A pool robot's front brush is a tube driven from its right end. This part closes the left end and carries it in a plain bearing. Distances run outward from the tube's end.

- The tube has a 45.2 mm bore with four ribs inside, evenly spaced, 3 mm wide and reaching in to a radius of 20.4 mm. They run its full length.
- The bearing has a flange 22 mm across with its face at 2.7 mm, and ends at 33.5 mm. Its bore tapers from 12.3 to 11.74 mm.
- The tube must not slide outward over this part.
- Radial load is about 30 N when the brush jams; normal speed is 110 rpm.
- The tube must flood and drain through this end.
- Chlorinated water, no grease.
- 60,000 a year.

Plug and spindle are one acetal moulding, so nothing has to be joined and the spindle can run directly in the wet bearing.

The plug is a cup 44.7 mm across and 18 mm deep, with a 2.6 mm wall. Four 3.2 mm slots let it pass the tube's ribs. A 54 mm flange, 2.3 mm thick, stops the tube and leaves 0.4 mm to the bearing.

The spindle starts at 12 mm and narrows by 0.5 degrees a side to 11.4 mm. That draft matches the bearing's taper and keeps about 0.3 mm of play. It is hollow from the tube side, with walls near 2.8 mm, to avoid a thick core. With 30 N at its far end, 31 mm from the flange, bending is 930 N mm over a section modulus of 156 mm³, or 6 MPa.

Four 6 mm holes in the flange, between the slots, let water in and air out.

The model, in CadQuery:

```python
"""Idle adaptor."""

import math
import cadquery as cq

WALL = 2.6
DRAFT = 0.7
TUBE_D, TUBE_WALL, PLUG_LENGTH = 50, 2.4, 18
KEYS, KEY_WIDTH, KEY_R = 4, 3, 20.4  # ribs in the tube that drive its plugs
FLOOD_D, FLOOD_R = 6, 16.5  # holes in each plug, between the keys, through which the tube floods and drains
FRONT_BRUSH_HALF = 141
SPINDLE_D = 12
HOLDER_END = 174.5


def slope(degrees):
    return math.tan(math.radians(degrees))


def peg(d, z0, z1, draft=DRAFT):
    """A round post, or the pin that cores a hole: d across at z0 and narrowing toward z1."""
    return cq.Workplane("XY", origin=(0, 0, z0)).circle(d / 2).extrude(z1 - z0, taper=draft)


def tube_plug(flange):
    """The slotted cup that slides into a brush tube, whose end lies on z = 0; the bearings keep it there."""
    r = TUBE_D / 2 - TUBE_WALL - 0.25
    cup = (
        cq.Workplane("XZ")
        .polyline([(0, 0), (r - WALL, 0), (r - WALL + 0.2, -PLUG_LENGTH), (r - 0.8, -PLUG_LENGTH), (r - 0.2, 2 - PLUG_LENGTH), (r, 0),
                   (TUBE_D / 2 + 2, 0), (TUBE_D / 2 + 2, flange), (0, flange)])
        .close()
        .revolve(360, (0, 0), (0, 1))
        .faces(">Z").workplane()
        .polarArray(FLOOD_R, 180 / KEYS, 360, KEYS)
        .circle(FLOOD_D / 2)
        .cutBlind(-flange - 1, taper=DRAFT)
    )

    # the slots widen toward the open end of the cup
    x0, x1, width, depth = KEY_R - 2, r + 1, KEY_WIDTH + 0.2, PLUG_LENGTH + 1
    spread = 2 * depth * slope(DRAFT)
    slot = (
        cq.Workplane("XY", origin=((x0 + x1) / 2, 0, 0))
        .rect(x1 - x0, width)
        .workplane(offset=-depth)
        .rect(x1 - x0 + spread, width + spread)
        .loft(ruled=True)
    )
    for k in range(KEYS):
        cup = cup.cut(slot.rotate((0, 0, 0), (0, 0, 1), 360 * k / KEYS))
    return cup


end = HOLDER_END - FRONT_BRUSH_HALF
result = (
    tube_plug(2.3)
    .union(peg(SPINDLE_D, 1, end, 0.5))
    .cut(peg(SPINDLE_D - 5.6, -1, end - 2.5, 0.5))
)
```
